Front body of a 16 A cable plug for outdoor use, touching live parts. Datum: shroud floor, x forward.

- Socket: shroud 43.5 mm outside, bore at least 37.9, 37 deep; key 6 wide, 3 high, 10.5 long at the mouth, beside the earth pin.
- Pins: 5, 5 and 7 (earth) at 120° on a 17.5 circle, free to float. Their contact feet bear at x -6.5 with 50 N when pulled.
- Insulating carrier, from behind: face at -2.5, three catches 40.1 across at -12.2.
- Three lever hubs, 4.4 across, 3.9 wide, end at -26.5, centred 12.4 from the axis, 19° anticlockwise of each pin seen from the front. Keep them from sliding forward.
- Rear grip: 48 × 3.75 thread, shutting in one position. Its O-ring (mean 42, cord 2) meets an end face at -14.1.
- Grip's lock, earth side: 9 wide, radius 22.5 to 24.5, reaching -8.5. Its stop tooth, x -2.75 to -4.75, starts 5.8 clockwise of the lock's centreline, outside radius 24.1.
- Label, stuck on the shroud opposite the earth pin: 21 along x, 28 around, 0.2 thick, corners 2.5, centred at x 18.5. It lies below the shroud's surface.

300,000 a year.

Live parts and outdoor knocks point to flame-retardant PA6, injection moulded. Two side splits form thread, stop and key, and the core draws out of the drafted shroud, whose wall runs from 2.8 mm at the floor to about 2 mm at the mouth.

Behind the 2.5 mm floor, a boss guides each pin to x -6.5. Its bore is 0.2 mm over the pin, which gives the float, and its end face takes the pull. Beside each boss a finger, 1.6 × 3.6 mm, reaches x -26.4, just short of the lever's hub.

The spigot's bore carries a bead of 39.2 mm with a 40° ramp. The carrier's catches spring out in front of it, and the same ramp lets the bead strip off the mould's core.

The thread has one start. A notch 11.6 mm wide cuts through it for the lock, and a stop of 25.8 mm radius meets the tooth. The spigot's end is left plain for the O-ring.

CAD program (CadQuery, mm):

```python
"""Front housing."""

from math import degrees, radians, tan
import cadquery as cq

DRAFT = 0.6
SLOPE = tan(radians(DRAFT))
PLAY = 0.2
SHROUD_R, SHROUD_L = 43.5 / 2, 37
SHROUD_BORE_R, SHROUD_MOUTH_R = 37.9 / 2, 19.8
KEY_R, KEY_L = 3, 10.5
PIN_CIRCLE_R = 17.5 / 2
PIN_D = 5
EARTH_D = 7
POLES = [cq.Location((0, 0, 0), (1, 0, 0), angle) * cq.Location((0, 0, -PIN_CIRCLE_R)) for angle in (0, 120, 240)]
POLE_DS = (EARTH_D, PIN_D, PIN_D)
FLOOR, FLANGE_R = 2.5, 27.2
RELIEF_R, RELIEF_END = 22.6, -5.5
SPIGOT_R, THREAD_X = 24, -6.2
SPIGOT_END, SPIGOT_BORE_R = -14.1, 20.1
STOP_R, STOP_L = 25.8, 2  # ends the grip's turn with the slide at its notch
LOCK_NOTCH_W, LOCK_NOTCH_R = 11.6, 22.1
BEAD_R, BEAD_X, BEAD_RAMP = 19.6, -13, 0.6  # holds the carrier; its 40 degree ramp strips off the core
BOSS_END, BOSS_WALL = -6.5, 1.3  # guides each pin
LABEL_X, LABEL_L, LABEL_W = 18.5, 21, 28
LABEL_CORNER, LABEL_T, LABEL_SEAT_R = 2.5, 0.2, 21.4
RIVET_Y = 5.4
RIVET_Z = 1.15
TERMINAL_TURN = -22
TERMINALS = [pole * cq.Location((0, 0, 0), (1, 0, 0), TERMINAL_TURN) * cq.Location((0, -RIVET_Y, -RIVET_Z))
             for pole in POLES]
SPRING_T = 0.8
SPRING_R = 3.2
LOOP_X = -13.2
LEG_L = 15
LOOP_Y, HUMP_X = SPRING_T + SPRING_R, LOOP_X - LEG_L
HUB_R = 2.2
LEVER_W = 3.9
PIVOT_X, PIVOT_Y = HUMP_X - 0.5, 2 * LOOP_Y + 0.1 + HUB_R
BELOW = cq.Plane(origin=(0, 0, 0), xDir=(1, 0, 0), normal=(0, 1, 0))  # side view with the radius downward


def outline(*corners):
    """A polygon; a third number rounds that corner."""
    sketch = cq.Sketch().polygon([corner[:2] for corner in corners + corners[:1]])
    for x, y, *radius in corners:
        if radius:
            sketch = sketch.vertices(cq.selectors.NearestToPointSelector((x, y, 0))).fillet(*radius).reset()
    return sketch


def turned(*corners):
    """The outline (x, radius) revolved about X."""
    return cq.Workplane(BELOW).placeSketch(outline(*corners)).revolve(360, (0, 0, 0), (1, 0, 0))


def boss(r, end):
    """A drafted round from the housing's floor back to its end."""
    return turned((end, 0), (end, r), (-FLOOR, r - (end + FLOOR) * SLOPE), (-FLOOR, 0))


def label_patch(margin, thickness):
    """The label's outline, grown by margin and wrapped on its seat."""
    wrap = degrees((LABEL_W + 2 * margin) / (LABEL_SEAT_R + LABEL_T / 2))
    return (
        cq.Workplane("XZ")
        .moveTo(LABEL_X, LABEL_SEAT_R + thickness / 2)
        .rect(LABEL_L + 2 * margin, thickness)
        .revolve(wrap, (0, 0, 0), (1, 0, 0))
        .edges(cq.selectors.LengthNthSelector(0))
        .fillet(LABEL_CORNER + margin)
        .rotate((0, 0, 0), (1, 0, 0), -wrap / 2)
    )


housing = turned(
    (0, 0), (0, SHROUD_BORE_R, 0.5), (SHROUD_L, SHROUD_MOUTH_R, 0.3), (SHROUD_L, SHROUD_R, 0.4),
    (0, SHROUD_R, 0.6), (-0.15, FLANGE_R, 0.5), (-FLOOR, FLANGE_R, 0.3), (-FLOOR, RELIEF_R, 0.6),
    (RELIEF_END, RELIEF_R), (THREAD_X, SPIGOT_R), (SPIGOT_END + 0.4, SPIGOT_R),
    (SPIGOT_END, RELIEF_R), (SPIGOT_END, BEAD_R + 0.1), (BEAD_X, BEAD_R, 0.3),
    (BEAD_X + BEAD_RAMP, SPIGOT_BORE_R, 0.3), (-FLOOR, SPIGOT_BORE_R - 0.15, 0.4), (-FLOOR, 0),
)

# Key beside the earth pin
key = (
    cq.Workplane("YZ", origin=(SHROUD_L, 0, -SHROUD_R))
    .circle(KEY_R)
    .extrude(-KEY_L)
    .cut(cq.Workplane("YZ").circle(SHROUD_R - 1).extrude(2 * SHROUD_L))
)
housing = housing.union(key).cut(label_patch(0.3, 1))

# Notch through the thread for the locking slide
notch = (
    cq.Workplane("YZ", origin=(RELIEF_END, 0, -SPIGOT_R))
    .rect(LOCK_NOTCH_W, 6)
    .extrude(SPIGOT_END)
    .cut(cq.Workplane("YZ").circle(LOCK_NOTCH_R).extrude(2 * SPIGOT_END))
)
housing = housing.cut(notch)

# Stop for the collar's tooth
stop = (
    cq.Workplane("YZ", origin=(-FLOOR, 0, 0))
    .circle(STOP_R)
    .circle(LOCK_NOTCH_R)
    .extrude(-STOP_L)
    .intersect(cq.Workplane("YZ", origin=(0, 0, -STOP_R)).rect(LOCK_NOTCH_W, 2 * STOP_R).extrude(THREAD_X))
)
housing = housing.union(stop)

# For each pole a boss, and a finger that keeps the lever in its bearing
finger_y = PIVOT_Y + HUB_R - 0.9
finger = (
    cq.Workplane("YZ", origin=(PIVOT_X + HUB_R + 0.1, finger_y, 0))
    .placeSketch(cq.Sketch().rect(1.6, LEVER_W - 0.3).vertices().fillet(0.4).reset())
    .extrude(-FLOOR - PIVOT_X - HUB_R, taper=-DRAFT)
)
web = (
    cq.Workplane("YZ", origin=(BOSS_END, (RIVET_Y + finger_y) / 2, 0))
    .rect(finger_y - RIVET_Y, LEVER_W - 0.7)
    .extrude(-FLOOR - BOSS_END, taper=-DRAFT)
)
for terminal, d in zip(TERMINALS, POLE_DS):
    pin = terminal * cq.Location((0, RIVET_Y, RIVET_Z))
    bore = cq.Workplane("YZ", origin=(BOSS_END, 0, 0)).circle((d + PLAY) / 2).extrude(-BOSS_END)
    housing = (
        housing.union(finger.val().moved(terminal))
        .union(web.val().moved(terminal))
        .union(boss(d / 2 + BOSS_WALL, BOSS_END).val().moved(pin))
        .cut(bore.val().moved(pin))
    )

result = housing
```
